- Part of a float that carries a mist unit up and down in a disinfectant tank. It guides the float and passes the lift of the foam to the tray.
- Datum: the tray's axis.
- Tray: a polypropylene pipe, 110 outside, to be joined tightly at its upper end.
- Guides: two upright plastic rods, 10 in diameter, at 66 mm on opposite sides of the axis. The float must never jam over 225 mm of travel.
- Foam rings, 158 outside and together 50 deep, push up against its underside with 5 N at most. Their own rod holes are 13, and the foam shouldn't rub.
- At the top of travel it meets a fixed bar over the rods.
- Room: for service the float lifts out through an opening 190 mm wide.
- Always in hypochlorite or peroxide solution. The robot takes ramps of 8°. One per robot, 120 a year.

Polypropylene stands the liquid and welds to the polypropylene pipe, so the material follows from the tray. The shape is a plain ring, and I laser-cut it from 10 mm sheet.

The bore is 111.4 mm, because this pipe is sold with 110.0 to 111.0 mm outside: a bore of 110.4 mm would suit the thinnest pipe, but be 0.6 mm too small for the thickest. Now the ring goes over any of them, with a gap of 0.2 to 0.7 mm all round. It is centred on the pipe and tacked, and the weld then fills the gap. The outside is 152 mm. That leaves 4 mm of material outside the rod holes and 4.3 mm inside them, enough for 5 N, and the ring passes the 190 mm opening with 19 mm to spare on each side.

The rod holes are 12 mm and drilled, for a smoother wall than the laser leaves. With 1 mm of play all round, the float can tilt a little or meet some deposit without jamming. They are also tighter than the foam's 13 mm holes, so the hard ring touches the rods first while the float is upright. But the foam reaches 50 mm below the ring, and has only 0.5 mm left when the ring lies against a rod: from a tilt of 0.6° it rubs. Wider holes don't cure this: on an 8° ramp the float stays level with the liquid while the rods lean, and the foam's lower end moves 7 mm further than the ring. That would take 26 mm holes, in foam that is 24 mm wide. Instead, a polypropylene tube, 12 mm inside, 14 mm outside and 50 mm long, must be pressed into each foam hole, in line with the ring's. Then only hard plastic meets the rods, and the float tilts by 1.9° at most; whether it still runs freely on a ramp is to be tried. The model doesn't have these tubes yet.

The 10 mm thickness gives the weld to the pipe some height, and a solid face to meet the bar at the top.

CAD program (OpenSCAD, mm):

```openscad
// Tray flange.

$fn = 180;

ROD_X = 66;
CUP_D = 110;
CUP_FLANGE_D = 152;
CUP_FLANGE_T = 10;
TRAY_ROD_HOLE = 12;
eps = 0.01;

module pair(x, y) {
    for (side = [-1, 1])
        translate([side * x, y, 0])
            children();
}

module tube(outside, inside, length) {
    difference() {
        cylinder(d = outside, h = length);
        translate([0, 0, -eps])
            cylinder(d = inside, h = length + 2 * eps);
    }
}

difference() {
    tube(CUP_FLANGE_D, CUP_D + 1.4, CUP_FLANGE_T);  // the pipe is sold up to 1 mm over its nominal size
    pair(ROD_X, 0)
        translate([0, 0, -eps])
            cylinder(d = TRAY_ROD_HOLE, h = CUP_FLANGE_T + 2 * eps);
}
```
